On a cold cabinet, the door's magnetic gasket closes against a flat face beside the opening. This piece is the upright face; the same piece serves left and right, so 3,000 are needed a year for 1,500 cabinets.

Datum for the right-hand one: floor, under the middle of the frame; x right, y rearward, z up, in mm.

- It is welded to a 1 mm stainless frame whose front face is at y = 0 and whose inner edge is at x = 320.
- The gasket meets it in the plane y = -2. It is up to 23 mm wide, centred on x = 323, with a 9 mm magnet strip in its middle.
- The gasket's corners are centred at z = 417 and 1,175, where it runs on to horizontal faces in the same plane.
- A plastic strip lies along its inner edge at x = 312.
- A 3 mm heating cable at x = 316 lies against its back and must warm it to keep frost away.
- Wet, washed daily.

The magnet rules out the usual 304, which it would hardly hold. Ferritic stainless 430 is magnetic and still stands washing.

The strip is 2 mm thick, which fills the space between the frame and the gasket's plane. It is 24 mm wide, from x = 312 to 336. A gasket 23 mm wide reaches from 311.5 to 334.5, so the strip covers all but its soft inner edge, and the magnet lies well inside.

It laps the frame by 16 mm for spot welds. The other 8 mm overhang the opening and cover the heating cable, which touches bare steel there.

Both ends are cut at 45 degrees, 736 mm long inside and 784 mm outside. The joint with the horizontal faces then crosses the gasket's corner in one line, in one plane, with no lap to leak over. The symmetrical ends also let one piece serve both sides. A flat laser-cut blank is all that is needed.

The model, in CadQuery:

```python
"""Target stile. For the right-hand one, x here points up, y right (away from the opening) and z rearward; the origin is at x = 310, y = 0, z = 796 from the cabinet's datum."""

import cadquery as cq

PLATE = 2
OPEN_BOTTOM = 430
OPEN_TOP = 1162
OPEN_HALF = (OPEN_TOP - OPEN_BOTTOM) / 2
TARGET_W = 24
BREAKER_T = 2


def both_sides(half):
    """A symmetric outline from its right half."""
    return half + [(-u, v) for u, v in reversed(half)]


half = OPEN_HALF
outline = both_sides([
    (half + BREAKER_T, BREAKER_T),
    (half + BREAKER_T + TARGET_W, BREAKER_T + TARGET_W),
])  # the face that the gasket and its magnet meet

result = cq.Workplane("XY").polyline(outline).close().extrude(-PLATE)
```
